Please design the strut that locks a clamping tool. Take the centre of its rear end as origin, with y toward its pivot and -x toward the moving handle.

The rear end pushes on the flat, 6 mm wide tip of a screw, 6 mm behind the origin, with up to 6.4 kN. It slides inside a tube of 12.96 mm bore, and the strut leaves through a 5.26 mm slot. The end must turn there but never slip out through the slot. When the tool is locked, the strut leans 19° from the common axis of screw and tube, toward the moving handle.

The pivot is a 5 mm hardened pin at (0, 63.5), in a channel 5.01 mm wide inside. When the tool is locked, a stop on the release lever lies at x = -5.4, from y = 22 to 44. When the strut is folded 42° from there, it must meet the channel's round back, about 10 mm from the pin.

It works in grit and damp with little oil. We build 100,000 tools a year, with one strut each.

A strut in plain compression can be a flat bar, blanked from 4.76 mm plate. That leaves 0.25 mm of side play in the channel and 0.5 mm in the slot. The steel is 16MnCr5, case hardened for the contacts at the screw, tube, pin and stop.

The bar is 10.6 mm wide, so its edge comes to 0.1 mm from the stop. At the narrowest place, about 10.1 mm, the load along the leaning strut, 6,400 / cos 19° = 6,770 N, gives 6,770 / (10.1 × 4.76) = 141 MPa.

The rear end is round, with a 6 mm radius, so it meets the screw's tip alike at every lean. Under load it slides there as it turns, since the 19° lean presses it against the tube's wall with up to 6,400 × tan 19° = 2,200 N. A peg 4.8 mm across and 1.8 mm high is half-sheared from the same plate. It makes the end 6.56 mm thick, too much for the slot, and costs no extra part.

The pivot hole is drilled to 5.1 mm, as punching would leave a rough bore in plate this thick. Beyond it a rounded nose reaches 13 mm and meets the channel's back at 42°.

The part in CadQuery (millimetres):

```python
"""Toggle link."""

import math
import cadquery as cq

C = (-20.7, 116)
P = (0, 56)  # centre of the link's tail; C is its pivot. Both are in the whole tool's frame, and only their distance is used
PLAY, DOME = 0.1, (7.5, 2)
PIVOT = (5, 4.2, DOME, (6.5, 1.5))  # the pin: its shank comes first; the rest is its riveted ends, not used here
RIVET_HOLE = PIVOT[0] + PLAY
LINK_L = math.dist(P, C)
LINK_T, LINK_HALF, TAIL_R = 4.76, 5.3, 6  # thickness and tail
LINK = [(TAIL_R, -TAIL_R, TAIL_R - 0.05), (TAIL_R, 3, 10), (LINK_HALF, 12, 10), (LINK_HALF, LINK_L + 6, 10), (1.5, LINK_L + 17, 2.5),
        (-LINK_HALF, LINK_L + 3, 5), (-LINK_HALF, 22, 30), (-4.5, 7, 4), (-TAIL_R, 2, 5), (-TAIL_R, -TAIL_R, TAIL_R - 0.05)]  # its nose stops the opening
PEG_D, PEG_H = 4.8, 1.8  # half-sheared peg that keeps the tail from leaving through the tube's slot


def rounded(corners):
    """A sketch from corners (x, y, radius)."""
    points = [c[:2] for c in corners]
    sketch = cq.Sketch().polygon(points + points[:1])
    for x, y, radius in corners:
        sketch = sketch.reset().vertices(cq.selectors.NearestToPointSelector((x, y, 0))).fillet(radius)
    return sketch.reset()


link = (
    cq.Workplane("XY")
    .placeSketch(rounded(LINK))
    .extrude(LINK_T / 2, both=True)
    .faces(">Z").workplane(origin=(0, LINK_L, 0))
    .hole(RIVET_HOLE)
)

# the peg and its pit
link = link.faces(">Z").workplane(origin=(0, 0, 0)).circle(PEG_D / 2).extrude(PEG_H)
link = link.faces("<Z").workplane(origin=(0, 0, 0)).circle(PEG_D / 2).cutBlind(-PEG_H)

result = link
```
